Between a robot's tool flange and the bracket of its cutting spindle there must be a stiff distance piece. Datum: the flange's face, z toward the tool.

- Flange to ISO 9409-1-125-6-M10: 160 across, recess 80 H7 and 6 deep, six M10 threads on 125, and a 10 mm diamond locating pin on the same circle.
- The screws carry hardened washers, 20 across.
- The bracket's flat seat is at z = 190. It is held by four M10 screws on a 70 circle, which reach about 20 in.
- The cutter's tip is at z = 591 and sees 200 N sideways. Bending of this part should move it less than 0.05 mm.
- The tool hangs at the far end of the arm, so every kilogram counts.
- Chips and dust.
- 120 a year.

Stiffness for little mass asks for a wide tube in aluminium. The washers set how wide: on the 125 circle they reach in to 105 mm, so a 100 mm stem leaves 2.5 mm for them.

A 50 mm bore takes out the metal that does least. The section keeps 4.6 million mm⁴, and 200 N at the cutter moves the tip by about 0.03 mm. The piece weighs about 3.8 kg; in steel it would be 11.

The bore stops at z = 150. The last 40 mm stay solid for the four M10 threads, which are 24 mm deep because aluminium needs the length.

At the robot's end a 16 mm flange takes the six screws. A pilot, 79.96 mm across and 5 mm high, centres the stem and stops 1 mm short of the recess floor. The reamed 10 mm hole only sets its angle. All diameters are turned, and both hole patterns drilled on the mill.

The part in FreeCAD (millimetres):

```python
"""Tool stem."""

import math
import FreeCAD as App
import Part
from FreeCAD import Vector

X, Y, Z = Vector(1, 0, 0), Vector(0, 1, 0), Vector(0, 0, 1)
SLIP = 0.04  # play of pilots, taken off the spigot
PITCH = {3: 0.5, 4: 0.7, 5: 0.8, 6: 1, 8: 1.25, 10: 1.5, 12: 1.75, 16: 2, 20: 2.5}
CLEAR = {3: 3.4, 4: 4.5, 5: 5.5, 6: 6.6, 8: 9, 10: 11, 12: 13.5, 16: 17.5, 20: 22}


def circle(centre, d, count, start=None):
    """A bolt circle; it starts half a step round unless told otherwise."""
    start = 180 / count if start is None else start
    angles = [math.radians(start + 360 * k / count) for k in range(count)]
    return [centre + X * (d / 2 * math.cos(a)) + Y * (d / 2 * math.sin(a)) for a in angles]


def holes(points, axis, d, depth):
    """Cylinders that go into the metal; the axis points out of it."""
    return [Part.makeCylinder(d / 2, depth, p, -axis) for p in points]


def tapped(points, axis, m, depth):
    across, deep = pilot(m, depth)
    return holes(points, axis, m, depth) + holes(points, axis, across, deep)


def pilot(m, depth):
    """The drilled hole under a tap: across and deep."""
    return round(m - PITCH[m] + 0.01, 1), depth + 3 * PITCH[m]


def spin(corners):
    """A body of revolution from corners (diameter, height)."""
    points = [Vector(d / 2, 0, z) for d, z in corners]
    half = Part.Face(Part.makePolygon(points + points[:1]))
    return half.revolve(Vector(0, 0, 0), Z, 360)


FLANGE_D, FLANGE_BOLTS, FLANGE_PILOT = 160, 125, 80
FLANGE_PIN = circle(Vector(0, 0, 0), FLANGE_BOLTS, 1, 0)
STEM_D, STEM_L, STEM_FLANGE = 100, 190, 16
SPIGOT_D = FLANGE_PILOT - SLIP
LEAD = 1

STEM = spin([
    # outside, with a lead-in on each outside edge
    (SPIGOT_D - 2 * LEAD, -5),
    (SPIGOT_D, -5 + LEAD),
    (SPIGOT_D, 0),
    (FLANGE_D - 2 * LEAD, 0),
    (FLANGE_D, LEAD),
    (FLANGE_D, STEM_FLANGE - LEAD),
    (FLANGE_D - 2 * LEAD, STEM_FLANGE),
    (STEM_D, STEM_FLANGE),
    (STEM_D, STEM_L - LEAD),
    (STEM_D - 2 * LEAD, STEM_L),
    # inside
    (0, STEM_L),
    (0, 150),
    (50, 150),
    (50, -5),
])
STEM_TOP = holes(circle(Vector(0, 0, 0), FLANGE_BOLTS, 6), -Z, CLEAR[10], STEM_FLANGE + 3)
STEM_TOP += holes(FLANGE_PIN, -Z, 10, STEM_FLANGE + 3)
STEM_END = tapped(circle(Vector(0, 0, STEM_L), 70, 4), Z, 10, 24)

result = STEM
for hole in STEM_TOP + STEM_END:
    result = result.cut(hole)
Part.show(result)
```
